- Pulls the moving end of a cable carrier along with a cutting head, and leads its cables into the head's cover.
- Datum: the gantry beam's centre plane and underside, with x forward and z up; y is from the head's middle.
- It is fixed to a bridge plate whose top is at z = 154, with M5 threads at x = -22, y = -22 and 62.
- The carrier's end block hangs from z = 202, centred at x = -127, y = -15. Its two M4 threads lie 24 mm apart along y.
- The carrier's upper run reaches z = 170.5.
- The cover's rear wall is at x = -45, open from y = -36 to 76 and up to z = 206.
- Four cables of up to 7 mm pass forward through that opening, which should not stay open to lint.
- Travels at 1200 mm/s. 150 a year.

The carrier's end hangs 48 mm above the bridge and well behind it, so the bracket is a step: a foot, a riser and a long upper leg. I cut and bend it from one 3 mm DC01 sheet, 110 mm wide.

The riser stands at x = -40, just inside the cover's rear wall, and so fills the opening there. A 52 x 26 mm slot in it passes the four cables side by side, with room for a rubber edge. A plain edge is not enough, though: four 7 mm cables fill only 154 of the slot's 1207 mm², and the rest would stay open to lint. So I close the slot with a rubber grommet that has a closed membrane, slit for each cable. It is bought and snaps into the 3 mm sheet after coating; the model below is the sheet alone.

The upper leg reaches back 125 mm from the riser. Every start and stop of the head shakes the carrier on its end, so one edge of the leg is turned down 32 mm to stiffen it. That edge ends at z = 173, above the carrier's 170.5.

Two 5.5 mm holes in the foot and two 4.5 mm holes in the leg take the screws from above. The piece is tumbled, since its edges lie near cables, and then powder coated.

The part in OpenSCAD (millimetres):

```openscad
// Tow bracket.

$fn = 96;
eps = 0.01;

// x to the front, y to the control side, z up
CLEAR_4 = 4.5;
CLEAR_5 = 5.5;
COVER_T = 3;
CARRIER_END_SCREWS = [-12, 12];
CHAIN_TRAY_X = -165;
Y_CARRIER_X = -127;
Y_CARRIER_END_Y = -15;
BRIDGE_Z = 144;
BRIDGE_T = 10;
BRIDGE_TOP = BRIDGE_Z + BRIDGE_T;
HOOD_X = [-45, 202];
TOW_Y = [-35, 75];
TOW_Z = 202;
TOW_SCREWS = [for (y = [-22, 62]) [-22, y, BRIDGE_TOP]];
TOW_WAY = [HOOD_X[0] + 5, 41, 179];
TOW_WAY_SIZE = [26, 26];  // diameter, distance between the centres
Y_CARRIER_END = [Y_CARRIER_X, Y_CARRIER_END_Y, TOW_Z];

top = TOW_Z + COVER_T;
riser = TOW_WAY[0];
front = -12;
bend_r = 2 * COVER_T;  // outside radius of the bends
flange_depth = 32;

function arc(centre, r, from, to, steps = $fn / 4) =
    [for (i = [0:steps]) let (a = from + (to - from) * i / steps)
        centre + r * [cos(a), sin(a)]];

module holes(d, points, depth) {
    for (p = points)
        translate(p - [0, 0, eps])
            cylinder(d = d, h = depth + 2 * eps);
}

// Sheet from the carrier down the riser to the bridge, drawn in x and z
module folded() {
    upper = [riser + COVER_T - bend_r, top - bend_r];
    lower = [riser + bend_r, BRIDGE_TOP + bend_r];
    translate([0, TOW_Y[1], 0])
        rotate([90, 0, 0])
            linear_extrude(TOW_Y[1] - TOW_Y[0])
                polygon(concat(
                    [[CHAIN_TRAY_X, TOW_Z]],
                    arc(upper, bend_r - COVER_T, 90, 0),
                    arc(lower, bend_r, 180, 270),
                    [[front, BRIDGE_TOP], [front, BRIDGE_TOP + COVER_T]],
                    arc(lower, bend_r - COVER_T, 270, 180),
                    arc(upper, bend_r, 0, 90),
                    [[CHAIN_TRAY_X, top]]
                ));
}

// A square bend and its leg, on the edge of the sheet, drawn in y and z
module flange() {
    centre = [TOW_Y[1], top - bend_r];
    outside = TOW_Y[1] + bend_r;
    translate([CHAIN_TRAY_X, 0, 0])
        rotate([90, 0, 90])
            linear_extrude(HOOD_X[0] - 2 - CHAIN_TRAY_X)
                polygon(concat(
                    [[TOW_Y[1] - eps, TOW_Z], [TOW_Y[1] - eps, top]],
                    arc(centre, bend_r, 90, 0),
                    [[outside, top - flange_depth], [outside - COVER_T, top - flange_depth]],
                    arc(centre, bend_r - COVER_T, 0, 90)
                ));
}

module cable_way() {
    translate(TOW_WAY - [eps, 0, 0])
        rotate([90, 0, 90])
            linear_extrude(COVER_T + 2 * eps)
                hull()
                    for (side = [-1, 1])
                        translate([side * TOW_WAY_SIZE[1] / 2, 0])
                            circle(d = TOW_WAY_SIZE[0]);
}

difference() {
    union() {
        folded();
        flange();  // ends above the carrier
    }
    cable_way();  // cable way, closed by a grommet with a slit membrane
    holes(CLEAR_5, TOW_SCREWS, COVER_T);
    holes(CLEAR_4, [for (y = CARRIER_END_SCREWS) Y_CARRIER_END + [0, y, 0]], COVER_T);
}
```
